- Job: clamp a copper link onto the terminal of a stationary battery cell. The link touches the terminal directly, so the bolt need not carry the current.
- Datum: the terminal's flat brass face.
- Terminal thread: M10 x 1.5, from 3.5 to 25 mm below the face, under a plain mouth of 10.5 mm, whose edge has a 0.3 mm chamfer that clears the fillet under the bolt's head.
- Link lug and conical washer: 6 mm thick together, 10.5 mm hole in the lug. At least 10 mm of full thread must engage with them fitted.
- Before the links are fitted, the bolt is screwed home on the bare face.
- Tightening: 20 N m, which gives about 20/(0.2 x 0.010) = 10 kN of pull.
- An insulating EPDM cover is moulded over the head's top: 23 mm outside, 2 mm high, 1 mm thick at the side and 0.8 mm on top. Tool and test probe enter by its 8.2 mm hole.
- Battery room with traces of acid, -20 to +50 °C, 15 years.
- Quantity: 40,000 a year.

Traces of acid over fifteen years rule out plain steel, and the bolt need not conduct well, so I use 316 stainless. At 40,000 a year it is cold-headed and its thread rolled, with little waste.

**Length.** The shank is 22 mm. The link and washer take 6 mm and the plain mouth 3.5 mm. Less the 1 mm tip chamfer, 11.5 mm of full thread engages. On the bare face the tip stops 3 mm short of the thread's end, and the 3 mm plain neck lies in the mouth.

**Drive.** A 6 mm hexagon socket, 3.2 mm deep, fits through the cover's hole; its corners measure 6.9 mm.

**Head.** It is 4.5 mm high, so the socket ends 1.3 mm above the bearing face. About 2 mm of metal is left between the socket's corner and the shank, a ring of 3.14 x 8.5 x 2 = 53 mm². At 10 kN that is about 190 MPa. Even taken wholly as shear, it stays under the 0.58 x 450 = 260 MPa at which cold-worked 316 of class A4-70 yields. Soft 316 yields at about 0.58 x 205 = 120 MPa, so the bolt must be ordered as A4-70. The head is 23 mm across up to 3.3 mm, then 21 mm, so the cover lies flush.

The model, in build123d:

```python
"""Terminal bolt. Long enough for a link's lug and the DIN 6796 conical washer that comes with the link."""

from math import radians, tan
from build123d import *

DRAFT = 1
BOLT_D = 10
BOLT_L = 22
HEAD_D, HEAD_H = 23, 4.5
CROWN_D, HEAD_FILLET = 21, 0.4
KEY_AF, KEY_DEPTH = 6, 3.2  # ISO 7380 M10 socket for an ISO 2936 key, 20 N m
COVER_H = 2
COVER_T = 0.8
COVER_Z = HEAD_H + COVER_T - COVER_H
UP = (Align.CENTER, Align.CENTER, Align.MIN)


def lean(height, angle=DRAFT):
    return height * tan(radians(angle))


def section(*points):
    """Half section of a round feature, from (radius, height) corners."""
    with BuildSketch(Plane.XZ) as half:
        Polygon(*points, align=None)
    return half.sketch


def cone(d, z0, z1, angle=DRAFT):
    """Half section of a boss or bore that is d across at z0 and narrows toward z1."""
    return section((0, z0), (d / 2, z0), (d / 2 - lean(abs(z1 - z0), angle), z1), (0, z1))


with BuildPart() as bolt:
    Cylinder(HEAD_D / 2, COVER_Z, align=UP)
    Cylinder(CROWN_D / 2, HEAD_H, align=UP)
    revolve(cone(BOLT_D, 0, -BOLT_L, 0), Axis.Z)
    fillet(bolt.edges().filter_by_position(Axis.Z, 0, 0).sort_by(SortBy.LENGTH)[0], HEAD_FILLET)
    chamfer(bolt.edges().sort_by(Axis.Z)[0], 1)
    with BuildSketch(Plane.XY.offset(HEAD_H)):
        RegularPolygon(KEY_AF / 2, 6, major_radius=False)
    extrude(amount=-KEY_DEPTH, mode=Mode.SUBTRACT)

result = bolt.part
```
